Users of a bench microscope rest a hand on the left shoulder of its cast metal base, which the lamp inside warms. This part covers the metal there.

- Datum: bench top and optical axis, with the user in front.
- The base's side stands 95 mm left of the axis at 22 mm up and leans inward by 1° as it rises.
- At 57 mm up, an edge rounded to 2.5 mm leads into a slope that reaches 67.5 mm up at 35 mm from the axis.
- Cover the edge from 80 mm behind the axis to 20 mm in front, and at least 10 mm of the side below it.
- Cover 35 mm of the slope between 75 and 50 mm behind the axis.
- The casting has no holes here.
- A leaning hand presses with 30 N.
- The metal may be 36 K above a 40 °C room.
- Surfaces are wiped with 70% ethanol.
- 4,000 a year.

The hand needs a layer between it and warm metal. Plastic passes heat far more slowly than aluminium, and at 4,000 a year a mould pays. I use ABS: the metal reaches at most 40 + 36 = 76 °C, below the 95 °C or so at which ABS softens. Its resistance to repeated ethanol wiping is to be tested.

On its own, the pad does not protect a resting hand. Its 1.5 mm of ABS, at 0.2 W/(m K), resists heat by 0.0075 m² K/W and the air above it by about 0.1, so the pad drops only 36 × 0.0075 / 0.1075 = 2.5 K and its face reaches about 73 °C. Skin that rests for hours can burn above about 43 °C, so this is 30 K too hot, and no pad of sensible thickness mends that. The metal itself must run cooler. The halogen lamp and its supply release up to 25 W in the base, so I ask the lamp's designer for a small LED that, with its supply and dimmer, takes at most 1.25 W; about half a watt of LED lights many microscopes of this kind. A twentieth of the heat would warm the metal by 36 / 20 = 1.8 K if air cooled it equally well. At so small a rise air takes only about half as much heat per kelvin, but the painted metal radiates nearly as much as before; together they take up to a third less, which makes it 1.8 / 0.67 = 2.7 K. In a 40 °C room the metal here then stays just below 43 °C, and the pad keeps its shape. With the halogen lamp the pad is no guard against burns.

The pad is a 1.5 mm shell whose inside follows the casting. The base backs it everywhere, so 30 N only squeezes it and it needs no ribs. With no holes in the casting, it is glued.

It hangs 11 mm down the side. That flap covers the edge and, laid against the side, sets the pad's sideways position while the glue cures. Both its faces lean by the base's 1°, so it leaves a straight-pull mould. The outer edge under the palm is rounded to 3 mm. Along the side the pad is 109 mm long, and it narrows up the slope.

The model, in FreeCAD:

```python
"""Left pad."""

import FreeCAD as App
import Part
from FreeCAD import Vector
from math import radians, tan

BASE_FRONT = 75
BASE_REAR = -163
BASE_HALF = 95
BASE_DRAFT = 1
SKIRT_Z = 22
SHOULDER_Z = 57
RIDGE_Z = 67.5
DECK_Z = 73
DECK_HALF = 35
PAD_PLAN, PAD_T, PAD_LOW = [(-84, 99), (-84, 94), (-78, 55), (-48, 55), (23, 80), (25, 94), (25, 99)], 1.5, 46


def inset_corners(corners, inset):
    """Moves the sides of a convex, counterclockwise polygon inwards."""
    moved = []
    for i, b in enumerate(corners):
        a, c = corners[i - 1], corners[(i + 1) % len(corners)]
        n1 = Vector(a.y - b.y, b.x - a.x, 0).normalize()
        n2 = Vector(b.y - c.y, c.x - b.x, 0).normalize()
        moved.append(b + (n1 + n2) * (inset / (1 + n1.dot(n2))))
    return moved


def prism(corners, start, end, draft):
    """Extrudes a polygon from start to end along z; it narrows by the draft."""
    low = [Vector(x, y, 0) for x, y in corners]
    high = inset_corners(low, (end - start) * tan(radians(draft)))
    wires = []
    for points, z in ((low, start), (high, end)):
        points = [p + Vector(0, 0, z) for p in points]
        wires.append(Part.makePolygon(points + points[:1]))
    return Part.makeLoft(wires, True, True)


def lengthwise(section):
    """Extrudes a polygon of (y, z) points along x, over the length of the base."""
    points = [Vector(BASE_REAR, y, z) for y, z in section]
    face = Part.Face(Part.makePolygon(points + points[:1]))
    return face.extrude(Vector(BASE_FRONT - BASE_REAR, 0, 0))


def inside_wall(y):
    """All that lies inside a drafted side wall, which stands at y on the skirt."""
    top = y - (DECK_Z - SKIRT_Z) * tan(radians(BASE_DRAFT))
    return lengthwise([(DECK_HALF, SKIRT_Z), (y, SKIRT_Z), (top, DECK_Z), (DECK_HALF, DECK_Z)])


def round_shoulder(solid, y, z, r):
    """Rounds the lengthwise edge nearest to (y, z)."""
    middle = Vector((BASE_REAR + BASE_FRONT) / 2, y, z)
    edge = min(solid.Edges, key=lambda e: (e.CenterOfMass - middle).Length)
    return solid.makeFillet(r, [edge])


def base_body():
    """The side of the base that the pad lies on."""
    body = lengthwise([
        (DECK_HALF, SKIRT_Z - 1),
        (BASE_HALF + 1, SKIRT_Z - 1),
        (BASE_HALF - 0.5, SHOULDER_Z),
        (DECK_HALF, RIDGE_Z),
    ])
    body = round_shoulder(body, BASE_HALF - 0.5, SHOULDER_Z, 2.5)
    return body.common(inside_wall(BASE_HALF))


def make_right_pad():
    # the roof slopes through the shoulder and runs on past the wall
    roof = lengthwise([
        (DECK_HALF, SKIRT_Z),
        (2 * BASE_HALF - DECK_HALF, SKIRT_Z),
        (2 * BASE_HALF - DECK_HALF, 2 * SHOULDER_Z - RIDGE_Z + PAD_T),
        (DECK_HALF, RIDGE_Z + PAD_T),
    ])
    outside = roof.common(inside_wall(BASE_HALF + PAD_T))
    outside = round_shoulder(outside, BASE_HALF + PAD_T, SHOULDER_Z + PAD_T, 2 * PAD_T)
    pad = prism(PAD_PLAN, PAD_LOW, RIDGE_Z, 1).common(outside)
    return pad.cut(base_body()).removeSplitter()


result = make_right_pad().mirror(Vector(0, 0, 0), Vector(0, 1, 0))
Part.show(result)
```
